We need a sealed case for the drone's power board, on the front face of its cross beam. 1,000 a year; spray, dust, 40 °C, and up to 500 A inside for seconds, so it mustn't feed a fire.

Datum: middle of the beam's face, x across, y up the face, z forward. The face leans 12° forward.
- M4 screws at x ±72, y −19 and 25.
- Cable holes of 25 mm at x −88, 88 and 119, y 0, and one of 16 at (−119, 19).
- Board 130 x 56, holes at 120 x 46; leave 40 mm in front of it for bent leads.
- A flat 2 mm lid closes the front with eight 2.9 mm tapping screws, squeezing a soft gasket to 1.2 mm.
- On top, level: a 72 x 38 flight controller and a 30 x 38 receiver 92 mm to each side. Their lead needs a 12 mm hole at x −56.

The cover leaves 75 mm in front of the face.

An open box with bosses, at 1,000 a year, is a moulding. PC-ABS in the V0 grade puts itself out and takes the heat.

The box is 276 wide at the beam and 60 deep, with 2.5 mm walls. The roof slopes 12° against the beam's lean and so lies level; that slope also frees it from the tool. The other sides have 2° of draft.

Four bosses carry the board 10 mm off the beam's face, which leaves 49 mm in front of it for the leads.

A flange 8.5 mm wide runs round the mouth, with the lid's screw bosses behind it, each tied to the wall by a web. Round each screw a 6 mm collar stands 1.2 mm proud. The lid stops on the collars, so the gasket gets the right squeeze however hard the screws are turned.

The cable and fixing holes in the back are moulded in. The roof's hole lies across the tool's opening direction, so it is drilled.

The model, in CadQuery:

```python
"""Electronics case."""

import math
import cadquery as cq

DRAFT = 1.5
CLEAR = {3: 3.4, 4: 4.5, 5: 5.5, 6: 6.6}
LEAN = 12  # the beam leans forward
CABLE_HOLE = 25
COVER_WALL = 2.5
INSIDE_R = COVER_WALL / 2  # in the case's inner corners
CASE_HALF, CASE_LOW, CASE_HIGH, CASE_DEEP, CASE_WALL, CASE_FLANGE, CASE_GASKET = 138, -29, 36, 60, 2.5, 8.5, 1.2
CASE_STOP_D = 6  # a collar round each lid screw stops the lid at the gasket's squeezed height
CASE_ENTRIES, GLAND_X, GLAND_Z = (-88, 88, 119), -56, 36  # leads to the motors at -x and at +x, and from the battery
GLAND_HOLE = 12
PUMP_AT = (-119, 19)
PUMP_HOLE = 16
CASE_SCREWS = [(x, y) for x in (-72, 72) for y in (-19, 25)]
BOARD_Y = 4
BOARD_Z = 10
BOARD_HOLES = [(x, y + BOARD_Y) for x in (-60, 60) for y in (-23, 23)]


def tan(degrees):
    return math.tan(math.radians(degrees))


def outline(bounds, z, r, inset=0):
    """A closed wire round the rectangle (x0, x1, y0, y1) at z, with rounded corners, moved inward by inset."""
    x0, x1, y0, y1 = bounds
    x0, x1, y0, y1 = x0 + inset, x1 - inset, y0 + inset, y1 - inset
    r = max(r - inset, 0.3)
    return (
        cq.Workplane("XY", origin=(0, 0, z))
        .moveTo(x0 + r, y0)
        .lineTo(x1 - r, y0)
        .tangentArcPoint((x1, y0 + r), relative=False)
        .lineTo(x1, y1 - r)
        .tangentArcPoint((x1 - r, y1), relative=False)
        .lineTo(x0 + r, y1)
        .tangentArcPoint((x0, y1 - r), relative=False)
        .lineTo(x0, y0 + r)
        .tangentArcPoint((x0 + r, y0), relative=False)
        .close()
        .val()
    )


def drafted(bounds, z0, z1, r=2, angle=DRAFT):
    """A prism that is widest at z0 and narrows toward z1."""
    return cq.Solid.makeLoft([outline(bounds, z0, r), outline(bounds, z1, r, abs(z1 - z0) * tan(angle))], True)


def pegs(points, d, z0, z1, angle=DRAFT):
    """Round bosses or core pins, d across at z0, narrower at z1."""
    height = abs(z1 - z0)
    cone = cq.Solid.makeCone(
        d / 2, d / 2 - height * tan(angle), height, cq.Vector(0, 0, z0), cq.Vector(0, 0, math.copysign(1, z1 - z0))
    )
    return cq.Workplane("XY").pushPoints(points).eachpoint(lambda loc: cone.moved(loc))


def rings(part, d, z):
    """The circular edges of diameter d at height z."""
    return part.edges("%CIRCLE").filter(lambda e: abs(e.Center().z - z) < 0.01 and abs(e.radius() - d / 2) < 0.01)


def case_rim(z, out=0):
    """The case's outline at z: its roof rises toward the front by the angle of the beam's lean, and so lies level."""
    side = z * tan(2) + out
    return (-CASE_HALF - side, CASE_HALF + side, CASE_LOW - side, CASE_HIGH + z * tan(LEAN) + out)


def case_body(inset, top):
    body = cq.Solid.makeLoft([outline(case_rim(z, -inset), z, 8 - inset) for z in (inset, top)], True)
    return cq.Workplane(obj=body).faces("<Z").edges().fillet(INSIDE_R + CASE_WALL - inset)


CASE_RIM = case_rim(CASE_DEEP, CASE_FLANGE)
CASE_LID_SCREWS = [
    *((x, y) for x in (CASE_RIM[0] + 4.8, CASE_RIM[1] - 4.8) for y in (-20, 38)),
    *((x, y) for x in (-52, 52) for y in (CASE_RIM[2] + 4.8, CASE_RIM[3] - 4.8)),
]


def case_web(x, y):
    """Ties a lid screw's boss to the nearest wall."""
    if abs(x) > CASE_HALF:
        return (*sorted((x, x - math.copysign(8, x))), y - 2.8, y + 2.8)
    return (x - 2.8, x + 2.8, *sorted((y, y - math.copysign(8, y))))


# body and flange
case = case_body(0, CASE_DEEP).union(cq.Workplane(obj=drafted(CASE_RIM, CASE_DEEP, CASE_DEEP - 3, 12)))
under_flange = case.faces("|Z").faces(">Z[1]").val()
case = case.newObject(under_flange.innerWires()[0].Edges()).fillet(INSIDE_R)

# lid screw bosses, tied to the walls
webs = [drafted(case_web(x, y), CASE_DEEP - 2, CASE_DEEP - 10.5, 0.5) for x, y in CASE_LID_SCREWS]
case = case.union(pegs(CASE_LID_SCREWS, 7.4, CASE_DEEP - 2, CASE_DEEP - 11))
case = case.union(cq.Workplane("XY").newObject(webs))

# inside
case = case.cut(case_body(CASE_WALL, CASE_DEEP + 1))

# board posts
case = case.union(pegs(BOARD_HOLES, 6.8, CASE_WALL, BOARD_Z, 1))
case = rings(case, 6.8, CASE_WALL).fillet(INSIDE_R / 2)
case = case.cut(pegs(BOARD_HOLES, 2.5, BOARD_Z, 1.8, 0.5))

# lid stops and screw holes
case = case.union(pegs(CASE_LID_SCREWS, CASE_STOP_D, CASE_DEEP, CASE_DEEP + CASE_GASKET))
case = rings(case, CASE_STOP_D, CASE_DEEP).fillet(INSIDE_R / 2)
case = case.cut(pegs(CASE_LID_SCREWS, 2.5, CASE_DEEP + CASE_GASKET, CASE_DEEP - 9, 0.5))

# holes through the floor
case = case.cut(pegs([(x, 0) for x in CASE_ENTRIES], CABLE_HOLE + 0.2, CASE_WALL + 1, -1))
case = case.cut(pegs([PUMP_AT], PUMP_HOLE + 0.2, CASE_WALL + 1, -1))
case = case.cut(pegs(CASE_SCREWS, CLEAR[4] + 0.2, CASE_WALL + 1, -1))

# gland hole, square to the roof
roof = cq.Plane(
    origin=(GLAND_X, CASE_HIGH + GLAND_Z * tan(LEAN), GLAND_Z),
    xDir=(1, 0, 0),
    normal=(0, -math.cos(math.radians(LEAN)), math.sin(math.radians(LEAN))),
)
case = case.cut(cq.Workplane(roof).circle(GLAND_HOLE / 2).extrude(3, both=True))

result = case
```
